The carriage joins a syringe's piston to the rack that moves it, inside a pipette's grip. Datum: the axis of the locking lever's pin, crossing the syringe's axis.

- Piston head: 5.6 mm, top 7 below, three V-grooves 0.9 deep at 2.5 pitch. It enters sideways from the front and must then be held without play.
- Lever: a fork with a 10.6 mm gap on a 2 × 16 grooved pin. It squeezes the hold on the head and should click when shut.
- Rack foot: 8.2 wide, 7.2 high, rear face 11 in front, centred 8.5 above, with one 2.2 × 8 tapping screw.
- Drag shoe: 6 mm across, 9.5 above, pushed backward by a 4 mm spring with 7 N.
- Fill stops: 18.5 above, on a sleeve of 9.8 to 10.8 radius, 18° to 54° right of front.
- Room: 10 mm behind the axis.
- Load: 22 N down, 20 N up.
- 20,000 a year.

Holding the head without play, yet letting it in sideways, calls for jaws that give. Each jaw hangs on a leaf 1.2 mm thick and 4.2 mm long, and its ribs match the head's V-grooves. When the fork squeezes, the flanks bear and the crests stay 0.08 mm clear. A flared mouth draws the head in.

Acetal suits the springy leaves and the sliding fork. The jaws' outer faces are 10.2 mm apart, which the fork's gap clears. They have a lead-in at the front and a V-groove each, in which the fork's ridges click. A 3 mm leg behind, 1.2 mm clear of the jaws, reaches down to their lower end. It leans on the grip's back while a syringe is pushed in, so that the carriage doesn't tilt.

Above, the rack's foot sits in a recess 1.25 mm deep, so shoulders back up the screw. A bored boss holds spring and shoe. A post on the right front rises to 18.5 mm above the pin to meet the stops.

Everything hangs on a central web with side pockets, since a solid block would sink in the injection mould.

The part in CadQuery (millimetres):

```python
"""Carriage."""

import cadquery as cq
from math import copysign, cos, hypot, radians, sin, tan

DRAFT = 0.6
FIT = 0.2  # play of a moulded spigot in its socket
# Heights over the syringe's tip, with the carriage at the top of its travel; the part itself is drawn from the lever's pivot
BODY_Z = 107  # the grip's lower end
PISTON_Z = 97.1  # the piston's sealing lip
CARRIAGE_Z = 183  # the lever's pivot
STOP_Z = 201.5  # the fill stops
BOSS_R = 2.4
JOURNAL_R, JOURNAL_TOP = 11.03, 105
RACK_W = 8.2
ROOT_Y = -12.35
RACK_FOOT = 7.2
FOOT_BACK = -11
CARRIAGE_W, CARRIAGE_R, CARRIAGE_BACK, CARRIAGE_TOP, DRAG_Z, RACK_SCREW = 10.2, 10.2, 9.9, 14, 9.5, 8.5
LEG_W, LEG_FRONT, POST_X, POST_Y = 3, 5.8, (4.6, 6.8), (-10.6, -7.6)
JAW_BOTTOM, JAW_FRONT, JAW_BACK, JAW_ROOT, JAW_LEAF, JAW_LEAD = -16.5, -4, 4.6, -3, 1.2, (0.6, 1.5)
CLICK_Y = 1.5
CLICK_TOP = -5.2
CLICK_FLANK = 37
CLICK_LIFT = 0.45
SHOE_R, SHOE_L, SHOE_FLOOR, SHOE_TRAVEL = 3, 7, 1.5, 0.9
FORK_W = 14
FORK_GAP = 10.6
PISTON_L = 78.9
PISTON_HEAD_R, RING_DEPTH, RING_ROOT, RING_PITCH, RINGS = 2.8, 0.9, 0.3, 2.5, 3
DRAG_SPRING = dict(wire=0.5, outer=4, active_coils=7, free_length=13, fitted_length=9)
PILOT_R = 0.9
SCREW_L = 8
LEVER_PIN = (2, 16)
DRAG_AT = CARRIAGE_Z + DRAG_Z
SHOE_Y = JOURNAL_R - (BODY_Z + JOURNAL_TOP - DRAG_AT + SHOE_R) * tan(radians(DRAFT))
DRAG_SEAT_Y = SHOE_Y - SHOE_FLOOR - DRAG_SPRING["fitted_length"]


def lean(height, angle=DRAFT):
    return height * tan(radians(angle))


def around(radius, azimuth):
    """A point in plan; the azimuth runs from the front by way of the right side."""
    return radius * sin(radians(azimuth)), -radius * cos(radians(azimuth))


def widened(points, distance):
    """The outline with its sides moved outward by that distance and its corners kept sharp."""
    following = points[1:] + points[:1]
    area = sum(x0 * y1 - x1 * y0 for (x0, y0), (x1, y1) in zip(points, following))
    shift = copysign(1, area) * distance
    normals = []
    for (x0, y0), (x1, y1) in zip(points, following):
        length = hypot(x1 - x0, y1 - y0)
        normals.append(((y1 - y0) / length, (x0 - x1) / length))
    moved = []
    for i, (x, y) in enumerate(points):
        (ax, ay), (bx, by) = normals[i - 1], normals[i]
        scale = shift / (1 + ax * bx + ay * by)
        moved.append((x + scale * (ax + bx), y + scale * (ay + by)))
    return moved


def prism(workplane, points, amount, taper=0):
    base = workplane.polyline(points).close()
    if not taper:
        return base.extrude(amount)
    end = widened(points, -lean(amount, taper))
    return base.workplane(offset=amount).polyline(end).close().loft(ruled=True)


def span(u0, u1, v0, v1):
    return [(u0, v0), (u1, v0), (u1, v1), (u0, v1)]


def facing_front(y):
    """The plane (x, z) at y; its normal points to the front."""
    return cq.Workplane("XZ", origin=(0, y, 0))


def u_shape(radius, front, z0, z1, splay):
    """Round at the back and open toward the front, where its sides splay by that angle."""
    x, y = around(radius, 90 + splay)
    mouth = x + lean(y - front, splay)
    return (
        cq.Workplane("XY", origin=(0, 0, z0))
        .moveTo(x, y)
        .threePointArc((0, radius), (-x, y))
        .lineTo(-mouth, front)
        .lineTo(mouth, front)
        .close()
        .extrude(z1 - z0)
    )


def piston_head(top, play=0):
    """The right outline (r, z) of the piston's head, downward from its top: V-grooves, whose flanks draw it into line from 0.8 off.
    With play it is the jaws' outline, which bears on the flanks alone."""
    outer, root = PISTON_HEAD_R + play, PISTON_HEAD_R - RING_DEPTH + play
    wide, narrow = RING_ROOT / 2 + RING_DEPTH + play, RING_ROOT / 2 + play
    rings = [top - k * RING_PITCH for k in range(1, RINGS + 1)]
    return [p for z in rings for p in ((outer, z + wide), (root, z + narrow), (root, z - narrow), (outer, z - wide))]


def jaw_seat():
    """The ribbed seat with its flared mouth, and the room that leaves each jaw hanging on a leaf."""
    top, outer = PISTON_Z + PISTON_L - CARRIAGE_Z, PISTON_HEAD_R + 0.08
    half = [(outer, top), *piston_head(top, 0.08), (outer, JAW_BOTTOM - 1)]
    leaf, back = CARRIAGE_W / 2 - JAW_LEAF, JAW_BACK + 0.5
    mouth = [(outer + 0.4, JAW_FRONT - 0.1), (outer - RING_DEPTH - 0.1, JAW_FRONT + 2.8)]
    return (
        cq.Workplane("XZ")
        .polyline([(0, top), *half, (0, JAW_BOTTOM - 1)])
        .close()
        .revolve(180, (0, 0, 0), (0, 1, 0))
        .union(prism(cq.Workplane("XZ"), half + [(-x, z) for x, z in half[::-1]], 8))
        .union(prism(facing_front(back), span(-0.8, 0.8, JAW_BOTTOM - 1, top), back, -DRAFT))
        .union(prism(facing_front(back), span(-leaf, leaf, top - 0.2, JAW_ROOT), back + 8, -DRAFT))
        .union(prism(cq.Workplane("XY", origin=(0, 0, top)), mouth + [(-x, y) for x, y in mouth[::-1]], JAW_BOTTOM - 1 - top))
    )


def ridge(depth, y, low, high):
    """A pair of blunt V-ridges along z, whose crests reach so deep into the jaws' flanks."""
    crest, base = CARRIAGE_W / 2 - depth, FORK_GAP / 2 + 0.2
    half = 0.3 + (base - crest) / tan(radians(CLICK_FLANK))
    points = [(crest, y - 0.3), (base, y - half), (base, y + half), (crest, y + 0.3)]
    return prism(cq.Workplane("XY", origin=(0, 0, low)), points, high - low).mirror("YZ", union=True)


half, lip, front, back = CARRIAGE_W / 2, RACK_SCREW - RACK_FOOT / 2 - 1.7, ROOT_Y + 0.1, CARRIAGE_BACK
outline = [(JAW_FRONT, JAW_BOTTOM), (JAW_BACK, JAW_BOTTOM), (JAW_BACK, 0), (back, 5), (back, CARRIAGE_TOP), (front, CARRIAGE_TOP), (front, lip), (JAW_FRONT, JAW_ROOT)]
floor, ceiling = JAW_ROOT + 1.8, CARRIAGE_TOP - 1.8
hollow = [(JAW_FRONT + 0.6, floor), (2.8, floor), (2.8, 1), (back - 2.7, 5), (back - 2.7, ceiling), (FOOT_BACK + 1.8, ceiling), (FOOT_BACK + 1.8, lip)]
pocket = prism(cq.Workplane("YZ", origin=(1, 0, 0)), hollow, half, -DRAFT)
carriage = (
    prism(cq.Workplane("YZ"), outline, half, DRAFT)
    .mirror("YZ", union=True)
    .cut(pocket)
    .cut(pocket.mirror("YZ"))
)

# The leg, which leans on the grip's back while a syringe is pushed in and locked, so that the carriage doesn't tilt, and the post that meets the fill stops
leg = [(LEG_FRONT, JAW_BOTTOM), (back - 0.4, JAW_BOTTOM), (back, JAW_BOTTOM + 1), (back, 5), (JAW_BACK - 0.5, 0), (JAW_BACK - 0.5, floor), (LEG_FRONT, floor)]
post = [(POST_X[0] - 1.6, CARRIAGE_TOP - 1), (POST_X[1], CARRIAGE_TOP - 1), (POST_X[1], STOP_Z - CARRIAGE_Z), (POST_X[0], STOP_Z - CARRIAGE_Z)]
carriage = (
    carriage
    .union(prism(cq.Workplane("YZ", origin=(-LEG_W / 2, 0, 0)), leg, LEG_W))
    .union(prism(facing_front(POST_Y[1]), post, POST_Y[1] - POST_Y[0]))
)

# Bosses for the pivot, the drag shoe and the rack's screw
boss = cq.Workplane(obj=cq.Solid.makeCone(2.5, 2.45, half, cq.Vector(0, 0, 0), cq.Vector(1, 0, 0)))
carriage = (
    carriage
    .union(boss)
    .union(boss.mirror("YZ"))
    .union(facing_front(back - 0.5).center(0, DRAG_Z).circle(SHOE_R + 1.3).extrude(back + 1 - DRAG_SEAT_Y))
    .union(facing_front(FOOT_BACK).center(0, RACK_SCREW).circle(BOSS_R).extrude(-(DRAG_SEAT_Y - 1 - FOOT_BACK)))
    .intersect(u_shape(CARRIAGE_R, front - 1, JAW_BOTTOM - 1, STOP_Z - CARRIAGE_Z + 1, -3))
    .cut(facing_front(FOOT_BACK).center(0, RACK_SCREW).rect(RACK_W + FIT, RACK_FOOT + FIT).extrude(3))
    .cut(facing_front(FOOT_BACK).center(0, RACK_SCREW).circle(PILOT_R).extrude(-(SCREW_L - 0.5)))
    .cut(cq.Workplane("YZ").circle(LEVER_PIN[0] / 2).extrude(FORK_W / 2, both=True))
)
for radius, start in ((SHOE_R + 0.08, SHOE_Y - SHOE_L - SHOE_TRAVEL - 0.2), (DRAG_SPRING["outer"] / 2 + 0.15, DRAG_SEAT_Y)):
    bore = cq.Solid.makeCone(radius, radius + lean(SHOE_Y - start), SHOE_Y - start, cq.Vector(0, start, DRAG_Z), cq.Vector(0, 1, 0))
    carriage = carriage.cut(cq.Workplane(obj=bore))

# The jaws, with lead-ins for the fork's ridges, and grooves on whose front flanks the ridges draw the lever shut
lead = prism(
    cq.Workplane("XY", origin=(0, 0, JAW_BOTTOM)),
    [(half - JAW_LEAD[0], JAW_FRONT), (half, JAW_FRONT), (half, JAW_FRONT + JAW_LEAD[1])],
    JAW_ROOT - 0.3 - JAW_BOTTOM,
)
groove = ridge(CLICK_LIFT + 0.12, CLICK_Y + 0.12 / tan(radians(CLICK_FLANK)), JAW_BOTTOM, CLICK_TOP + 0.4)
carriage = carriage.cut(jaw_seat()).cut(lead).cut(lead.mirror("YZ")).cut(groove)

result = carriage
```
